Closes the back of a benchtop laboratory instrument, carries its electrical sockets and lets its heat out. Datum: x from the middle, to the right as seen from the front; z up from the bench.

- Side walls: flanges with M4 nuts at x ±188, z 50 and 175.
- Base: a lip with M4 nuts at x ±70, z 42.
- Cover: its rear skirt hangs outside this panel and ends at z 193. Its side skirts are 398 apart inside at that height.
- At x -165: supply jack with 8 mm thread at z 62, fuse holder with 12 mm thread at z 90, snap-in switch with a 19 × 12.7 body at z 122, service socket with 8 mm thread at z 152.
- Heat: 38 W at most.
- No finger may get in, and drips from the cover must run off outside.
- Make 100 a year.

Nothing here needs a bend, since both neighbours bring flanges. The panel is a flat laser-cut blank of 1.9 mm steel, powder coated, 392 × 175 with 3 mm corners. Left square, its cut edges could cut a hand that lifts the instrument by the lower edge or feels for a socket. So the outline on both faces and the slots' rims on the outside are chamfered 0.3 mm at 45° before coating. Screw heads and sockets cover the rims of the other holes.

It stands from z 26 to 201, so its upper edge ends 8 mm behind the cover's skirt and drips fall outside. Six 4.5 mm holes take the screws.

The heat leaves through sixteen upright slots, 4 × 60, centred at z 130. Together they open about 38 cm². At 4 mm wide they keep fingers out, and 8 mm of steel stays between them, 7.4 mm at the chamfered outer face. The row ends at x ±92, well clear of the sockets.

The sockets' holes are 0.2 over their threads, and the switch's opening is 19.2 × 12.9.

CAD program (build123d, mm):

```python
"""Rear panel."""

from build123d import *

CUT = Mode.SUBTRACT
SIDES = (1, -1)
CLEAR_M4 = 4.5
SHEET = 1.9
EDGE_BREAK = 0.3  # chamfer on the edges that a hand meets, made before coating
UNDER_Z = 26
REAR_Y = 333
REAR_SCREWS = [(s * 188, z) for s in SIDES for z in (50, 175)]
LIP_SCREWS = [(s * 70, 42) for s in SIDES]
JACK, FUSE, SWITCH, SERVICE = (-165, 62), (-165, 90), (-165, 122), (-165, 152)  # x, z on the rear panel

with BuildPart() as panel:
    with BuildSketch(Plane.XZ.offset(-REAR_Y)):
        with Locations((0, UNDER_Z)):
            RectangleRounded(392, 175, 3, align=(Align.CENTER, Align.MIN))
        with Locations(*REAR_SCREWS, *LIP_SCREWS):
            Circle(CLEAR_M4 / 2, mode=CUT)
        for at, d in ((JACK, 8.2), (FUSE, 12.2), (SERVICE, 8.2)):
            with Locations(at):
                Circle(d / 2, mode=CUT)
        with Locations(SWITCH):
            Rectangle(19.2, 12.9, mode=CUT)
        with Locations((0, 130)):
            with GridLocations(12, 0, 16, 1):
                SlotOverall(60, 4, rotation=90, mode=CUT)
    extrude(amount=-SHEET)
    inside, outside = panel.faces().filter_by(Axis.Y).sort_by(Axis.Y)
    slot_rims = outside.edges().filter_by(lambda e: abs(e.center().X) < 100 and 90 < e.center().Z < 170)
    chamfer([*inside.outer_wire().edges(), *outside.outer_wire().edges(), *slot_rims], EDGE_BREAK)

result = panel.part
```
